A servo's gearmotor has to swing in and out of mesh by 5.8°, and this arm carries it. Take the pivot as origin, x toward the motor and y toward the output shaft.

- Pivot: a bronze bush, 13 mm at its seat, must be held tight.
- Gearmotor: axis at x = 23.8, 16 mm pilot 2 long, four M3 threads on a 26 mm circle at 45°. Its shaft points forward.
- Link: a 4 mm pin at (47, 0), pulled with 53 N.
- Return springs: a 4 mm pin at (36, -18), with about 19 N.
- Output gear: centre at (16.2, 29). Its teeth, 49 mm across, turn 2 mm in front of the arm's front face. Its 22 mm hub reaches back beside the arm.

Both pins stand forward. The pinion's teeth bring up to 207 N. There's 11.5 mm between the pinion's end and the frame plate behind. Build 500 a year.

Every interface is a hole square to one plane, so a flat plate does the job: 6 mm 6061, cut by laser. Its seats are then finished in one set-up on the mill, since the distance from pivot to motor bears on the gear mesh: a quarter of any error in it goes into the gears' centre distance. What is left is taken out at assembly, where the solenoid that pulls the link slides along it to set the backlash.

The outline runs round the bores and stops at y = 16, which leaves 29 - 11 - 16 = 2 mm to the gear's hub. The thickness gives the pressed pins and the bush a good length of seat, and fits easily into the 11.5 mm.

The motor's screws lie partly behind the gear's teeth: the nearest is 20 mm from the gear's centre, and the teeth reach 24.6. With only 2 mm there, a 3 mm cap head would foul, so the screws are countersunk flush. The motor's pilot locates in a 16 mm bore. Bush and pins enter from the front, where their holes have a 0.4 mm lead-in.

The part in CadQuery (millimetres):

```python
"""Engage arm, drawn from its pivot, with its front face on z = 0.

OUTPUT_AT, MOTOR_AT and PIVOT_AT are places in the servo's frame, from the middle of its front plate.
"""

import math

import cadquery as cq


def polar(radius, angle):
    return cq.Vector(radius * math.cos(math.radians(angle)), radius * math.sin(math.radians(angle)), 0)


LEAD_IN = 0.4  # chamfer of bores and shaft ends
M3_CLEAR = 3.4
OUTPUT_AT = cq.Vector(10, -13, 0)
MODULE = 0.8
PINION_TEETH, GEAR_TEETH = 15, 60
MESH_ANGLE = 110  # from the output shaft toward the motor
CENTRES = MODULE * (PINION_TEETH + GEAR_TEETH) / 2
MOTOR_AT = OUTPUT_AT + polar(CENTRES, MESH_ANGLE)
MOTOR_PILOT_D = 16
MOTOR_PCD = 26  # four M3
PIVOT_OFFSET = 23  # from the point where the gears' pitch circles touch, along their common tangent
PIVOT_AT = OUTPUT_AT + polar(MODULE * GEAR_TEETH / 2, MESH_ANGLE) + polar(PIVOT_OFFSET, MESH_ANGLE - 90)
ARM_T = 6
ARM_OUTLINE = [(-10, -10, 8), (41, -24.5, 4.5), (54, 3, 5), (37, 16, 6), (12, 16, 10), (-10, 10, 8)]  # corners with their radii
ARM_MOTOR = cq.Vector((MOTOR_AT - PIVOT_AT).Length, 0, 0)
MOTOR_SCREWS = [ARM_MOTOR + polar(MOTOR_PCD / 2, angle) for angle in (45, 135, 225, 315)]
ARM_LINK = cq.Vector(47, 0, 0)
ARM_SPRING = cq.Vector(36, -18, 0)
BUSH_SEAT_D = 13
COUNTERSINK_D = 6.8
PIN_D = 4


def rounded_polygon(corners, thickness):
    """A plate through (x, y, radius) corners."""
    plate = cq.Workplane("XY").polyline([corner[:2] for corner in corners]).close().extrude(thickness)
    for x, y, radius in corners:
        if radius:
            plate = plate.edges(cq.selectors.NearestToPointSelector((x, y, thickness / 2))).fillet(radius)
    return plate


arm = rounded_polygon(ARM_OUTLINE, ARM_T)

# holes sunk from the front face, whose workplane looks along -z and has y reversed
front = cq.Workplane(cq.Plane(origin=(0, 0, 0), xDir=(1, 0, 0), normal=(0, 0, -1)))
for centres, d, sink_d in (
    ([cq.Vector(0, 0, 0)], BUSH_SEAT_D, BUSH_SEAT_D + 2 * LEAD_IN),
    ([ARM_LINK, ARM_SPRING], PIN_D, PIN_D + 2 * LEAD_IN),
    (MOTOR_SCREWS, M3_CLEAR, COUNTERSINK_D),
):
    arm = arm.copyWorkplane(front).pushPoints([(at.x, -at.y) for at in centres]).cskHole(d, sink_d, 90)

# motor pilot, from the back face
arm = (
    arm.copyWorkplane(cq.Workplane("XY", origin=(0, 0, ARM_T)))
    .pushPoints([(ARM_MOTOR.x, ARM_MOTOR.y)])
    .cskHole(MOTOR_PILOT_D, MOTOR_PILOT_D + 2 * LEAD_IN, 90)
)

result = arm
```
